- Purpose: holds the window of a vacuum furnace's sight port in place, and carries a pyrometer that looks through it.
- Datum: the port's axis and its outer face, 120 mm across.
- Port: three M8 threads on a 98 mm circle, equally spaced, for screws 30 mm long; at least 18 mm of each must enter the port.
- Window: a glass disc 60 mm across, lying 1.2 mm below the port's face. A flat rubber ring, 60 x 42 mm and 1.5 mm thick, lies on it.
- Pyrometer: M40x1.5 thread 20 mm long, then a 50 mm body; 0.6 kg.
- Pressure behind the glass: vacuum, or up to 0.7 bar over atmosphere, sealed at 52 mm.
- The wall is water-cooled. Nine covers a year.

The gas load is small: 0.7 bar on 52 mm is 150 N, or 50 N a screw. Squeezing the rubber ring takes more. Its 1440 mm², pressed by a fifth at a modulus of about 5 N/mm², need 1.4 kN, or 0.5 kN a screw, and several times that where the faces grip the rubber. An M8 screw tightened to 20 N m gives about 12 kN, so three can draw the cover down. What matters is pressing the glass evenly and keeping the pyrometer off it.

The underside is flat. Drawn down to the port's face, it squeezes the rubber ring from 1.5 to 1.2 mm, and metal contact stops it there, so the screws can't crack the glass.

The flange is 12 mm thick, which leaves 18 mm of each screw in the port. In that thickness alone the pyrometer's 20 mm thread would strike the window. A boss makes the total 35 mm, and the thread ends 15 mm above the face. The boss is 60 mm across, for a 10 mm wall round the thread, and clears the screw heads.

Everything but the screw holes is round, so it is turned in one piece from 304, which needs no paint.

The part in build123d (millimetres):

```python
"""Sight cover."""

from math import cos, radians, sin
from build123d import *

SIGHT_SLEEVE = 60
SIGHT_FLANGE = 120
SIGHT_CIRCLE = 98
SIGHT_COVER_T = 12
SIGHT_BOSS_H = 35
PYROMETER_THREAD = (40, 1.5)
CLEAR = {5: 5.5, 6: 6.6, 8: 9, 10: 11, 12: 13.5, 16: 17.5, 20: 22}
LOW = (Align.CENTER, Align.CENTER, Align.MIN)


def polar(r, angle):
    return r * cos(radians(angle)), r * sin(radians(angle))


def circle(d, count, start=0):
    return [polar(d / 2, start + 360 * k / count) for k in range(count)]


def boss(d, z0, z1, xy=(0, 0), mode=Mode.ADD):
    with Locations((*xy, min(z0, z1))):
        Cylinder(d / 2, abs(z1 - z0), align=LOW, mode=mode)


def bores(d, z0, z1, points=((0, 0),)):
    with Locations(*[(*p, min(z0, z1)) for p in points]):
        Cylinder(d / 2, abs(z1 - z0), align=LOW, mode=Mode.SUBTRACT)


SIGHT_SCREWS = circle(SIGHT_CIRCLE, 3, 60)

with BuildPart() as piece:
    boss(SIGHT_FLANGE, 0, SIGHT_COVER_T)
    boss(SIGHT_SLEEVE, 0, SIGHT_BOSS_H)
    bores(PYROMETER_THREAD[0], 0, SIGHT_BOSS_H)
    bores(CLEAR[8], 0, SIGHT_COVER_T, SIGHT_SCREWS)

result = piece.part
```
